A robot car's wheel turns on a 5.4 mm acetal shaft that leaves its gearbox through this outer half, of which 10,000 are needed a year. Measured outward from the seam, with x rearward from the axle and y up, the shaft's collar ends at 11.7, the wheel hub starts at 17.5 and the wheel puts 1.4 N on the shaft at 27.5; a 2 mm gear pin at x 11.95 ends at 13.5, its gear at 11.7. The inner half has 1.9 mm locating holes, 5 deep, at (6, 10.5) and (31, −10.5), and sends 2.3 mm screws 7.5 deep at (−9.3, ±9.3) and (38, ±10); the motor (20 mm can, 15 across its flats, 25 long, up to 65 °C) lies in the seam from x 25.8, its flats up and down, with a 6 mm nose, 1.6 long, toward the axle and a 1.3 mm lead that leaves rearward through this half at y 9.2 or −9.2, depth 3, and the carrying plate at y 12.5 or −12.5 has a 2.3 mm screw entering 5 mm at x 22.5, depth 10.5.

With only 1.4 N on the wheel, the case itself can be the bearing. Injection-moulded ABS against an acetal shaft needs no bush.

A 1.5 mm wall alone would be a short bearing, so a 9 mm post rises inward to 11.85 and a nose stands 1.5 mm outside. The 5.6 mm bore is then about 5 mm long and still leaves 0.5 mm to the hub. A second post at the same height gives the gear on the pin its thrust face and holds the pin's end in a blind 2.1 mm seat. Both gears keep 0.15 mm to these faces.

Two 1.8 mm pegs, 2.5 mm long, locate the inner half, and the four screws cut their thread in 1.8 mm pilots. Ribs cradle the motor. The two long faces are flat and each has a mounting pilot, so the box can hang either way up. A 4.5 × 14 mm opening vents the motor.

The part in CadQuery (millimetres):

```python
"""Gearbox outer half."""

from math import radians, tan
import cadquery as cq

DRAFT = 1
RIB_DRAFT = 0.6
LEAD_IN = 0.3
TAP_D = 2.3
TAP_PILOT = 1.8
BOX_FRONT, BOX_REAR, BOX_H, BOX_WALL = -12.5, 54.5, 25, 1.5
BOX_NOSE_R, BOX_TAIL_R, BOX_EDGE_R = 4, 2, 0.8
OUTER_DEPTH = 15.5
VENT_X, VENT_W, VENT_H = 48.7, 4.5, 14
MOUNT_Y = 22.5
OUTER_MOUNT_Z = 10.5
MOUNT_BLOCK, MOUNT_DEPTH, MOUNT_FLOOR = 4.6, 5.7, 1
CASE_SCREWS = [(x, side * y) for x, y in ((-9.3, 9.3), (38, 10)) for side in (1, -1)]
CASE_BOSS_D = 2 * TAP_D
PEGS = [(6, 10.5), (31, -10.5)]
PEG_D = 1.8
PEG_L = 2.5
PEG_POST_D = 3.4
RIB_T, CRADLES, CRADLE_FIT, NOSE_FIT = 1.1, (31, 43), 0.1, 0.03
LEAD_NOTCH_W, LEAD_NOTCH_DEPTH = 1.5, 4  # tapers to pinch a motor lead as its strain relief
PIN_BOSS_D, BEARING_D, BEARING_NOSE = 4.6, 9, 1.5
MODULE = 0.5
THIRD_PINION_TEETH = 12
OUTPUT_TEETH = 36
CENTRES_CLOSE = 0.05  # the tooth forces push each gear back through its play on the pin
CENTRES = MODULE * (OUTPUT_TEETH + THIRD_PINION_TEETH) / 2 - CENTRES_CLOSE
PIN_SEAT = 2.1
END_PLAY = 0.15
THRUST_Z = 11.7
SHAFT_D = 5.4
SHAFT_FIT = 0.2
MOTOR_X, MOTOR_D, MOTOR_FLATS, MOTOR_L = 25.8, 20, 15, 25
MOTOR_NOSE_D = 6
TAG_LEVEL = MOTOR_FLATS / 2 + 1.7


def lean(height, angle=DRAFT):
    return height * tan(radians(angle))


def core_pins(places, diameter, depth):
    """Moulded holes from z = 0 upward: `diameter` halfway, and drafted toward their mouths."""
    more = lean(depth / 2, RIB_DRAFT)
    pin = cq.Solid.makeCone(diameter / 2 + more, diameter / 2 - more, depth)
    return cq.Workplane("XY").pushPoints(places).eachpoint(lambda loc: pin.moved(loc), True)


def box_outline(inset=0.0, shorter=0.0):
    """The gearbox seen along the axle, `inset` smaller all round and `shorter` at each end."""
    return (
        cq.Sketch()
        .push([((BOX_FRONT + BOX_REAR) / 2, 0)])
        .rect(BOX_REAR - BOX_FRONT - 2 * (inset + shorter), BOX_H - 2 * inset)
        .reset()
        .vertices("<X")
        .fillet(BOX_NOSE_R - inset)
        .reset()
        .vertices(">X")
        .fillet(BOX_TAIL_R - inset)
        .reset()
    )


def box_loft(bottom, top, height):
    return (
        cq.Workplane("XY")
        .placeSketch(bottom, top.moved(cq.Location(cq.Vector(0, 0, height))))
        .loft(ruled=True)
    )


def lead_notches():
    return (
        cq.Sketch()
        .push([(-TAG_LEVEL, LEAD_NOTCH_DEPTH / 2), (TAG_LEVEL, LEAD_NOTCH_DEPTH / 2)])
        .trapezoid(LEAD_NOTCH_W, LEAD_NOTCH_DEPTH, 90 - 3 * DRAFT)
        .reset()
    )


def box_posts(places, diameter, top, floor):
    """Drafted posts that rise from a gearbox half's floor to `top`."""
    post = cq.Solid.makeCone(diameter / 2, diameter / 2 + lean(floor - top, RIB_DRAFT), floor - top)
    return (
        cq.Workplane("XY", origin=(0, 0, top))
        .pushPoints(places)
        .eachpoint(lambda loc: post.moved(loc), True)
    )


def box_ribs(places, length, width, top, floor):
    """Drafted rectangular ribs that rise from a gearbox half's floor to `top`."""
    more = 2 * lean(floor - top, RIB_DRAFT)
    rib = (
        cq.Workplane("XY")
        .rect(length, width)
        .workplane(offset=floor - top)
        .rect(length + more, width + more)
        .loft(ruled=True)
        .val()
    )
    return (
        cq.Workplane("XY", origin=(0, 0, top))
        .pushPoints(places)
        .eachpoint(lambda loc: rib.moved(loc), True)
    )


def mount_pilot(side, mount_z):
    return (
        cq.Workplane("XZ", origin=(MOUNT_Y, side * BOX_H / 2, mount_z))
        .circle(TAP_PILOT / 2)
        .extrude(side * MOUNT_DEPTH)
    )


def gearbox_half(depth, mount_z):
    """What both halves share; the seam is z = 0. Top and bottom are flat, so that a box fits either side of the car."""
    floor = depth - BOX_WALL
    rib_h = BOX_H - BOX_WALL
    half = box_loft(box_outline(), box_outline(shorter=lean(depth)), depth)
    half = half.faces(">Z").edges().fillet(BOX_EDGE_R)
    half = half.cut(
        box_loft(box_outline(BOX_WALL), box_outline(BOX_WALL + lean(floor, RIB_DRAFT)), floor)
    )

    # Bulkhead and cradles of the motor
    bulkhead_x = MOTOR_X - 2 * CRADLE_FIT - RIB_T / 2
    half = half.union(box_ribs([(x, 0) for x in (bulkhead_x, *CRADLES)], RIB_T, rib_h, 0, floor))
    half = half.cut(
        cq.Workplane("YZ", origin=(bulkhead_x, 0, 0))
        .circle(MOTOR_NOSE_D / 2 + NOSE_FIT)
        .extrude(RIB_T, both=True)
    )
    flat = MOTOR_FLATS / 2 + CRADLE_FIT + lean(MOTOR_FLATS / 2, RIB_DRAFT)
    motor = (
        cq.Sketch()
        .circle(MOTOR_D / 2 + CRADLE_FIT)
        .push([(0, MOTOR_D / 2)])
        .trapezoid(2 * flat, MOTOR_D, 90 - RIB_DRAFT, mode="i")
        .reset()
    )
    half = half.cut(cq.Workplane("YZ", origin=(MOTOR_X, 0, 0)).placeSketch(motor).extrude(MOTOR_L))

    # Blocks and pilot holes for the screws through the chassis plate
    block_top, block_h = mount_z - MOUNT_BLOCK / 2, MOUNT_DEPTH + MOUNT_FLOOR - BOX_WALL / 2
    blocks = [(MOUNT_Y, side * (rib_h - block_h) / 2) for side in (1, -1)]
    half = half.union(box_ribs(blocks, MOUNT_BLOCK, block_h, block_top, floor))
    for side in (1, -1):
        half = half.cut(mount_pilot(side, mount_z))
    half = half.union(box_posts(CASE_SCREWS, CASE_BOSS_D, 0, floor))

    # Vent at the brushes, and notches for the motor's leads
    vent = (
        cq.Workplane("XY", origin=(VENT_X, 0, floor))
        .rect(VENT_W, VENT_H)
        .extrude(BOX_WALL)
        .edges("|Z")
        .fillet(0.5)
    )
    notches = (
        cq.Workplane("YZ", origin=(BOX_REAR, 0, 0))
        .placeSketch(lead_notches())
        .extrude(-2 * BOX_WALL)
    )
    return half.cut(vent).cut(notches)


def make_gearbox_outer_half():
    floor, thrust = OUTER_DEPTH - BOX_WALL, THRUST_Z + END_PLAY
    half = gearbox_half(OUTER_DEPTH, OUTER_MOUNT_Z)

    # Plain bearing of the output shaft, and the seat of the gear pin
    half = (
        half.union(box_posts([(0, 0)], BEARING_D, thrust, floor))
        .union(
            cq.Workplane("XY", origin=(0, 0, OUTER_DEPTH))
            .circle(BEARING_D / 2)
            .extrude(BEARING_NOSE)
        )
        .union(box_posts([(CENTRES, 0)], PIN_BOSS_D, thrust, floor))
    )
    half = (
        half.copyWorkplane(cq.Workplane(cq.Plane((0, 0, thrust), (1, 0, 0), (0, 0, -1))))
        .pushPoints([(0, 0)])
        .cskHole(SHAFT_D + SHAFT_FIT, SHAFT_D + SHAFT_FIT + 2 * LEAD_IN, 90, OUTER_DEPTH)
        .pushPoints([(CENTRES, 0)])
        .cskHole(PIN_SEAT, PIN_SEAT + 2 * LEAD_IN, 90, floor - thrust)
    )

    # Pegs that locate the inner half
    half = half.union(box_posts(PEGS, PEG_POST_D, 0, floor))
    half = half.union(cq.Workplane("XY").pushPoints(PEGS).circle(PEG_D / 2).extrude(-PEG_L))
    half = half.faces("<Z").edges().chamfer(LEAD_IN)
    return half.cut(core_pins(CASE_SCREWS, TAP_PILOT, floor))


result = make_gearbox_outer_half()
```
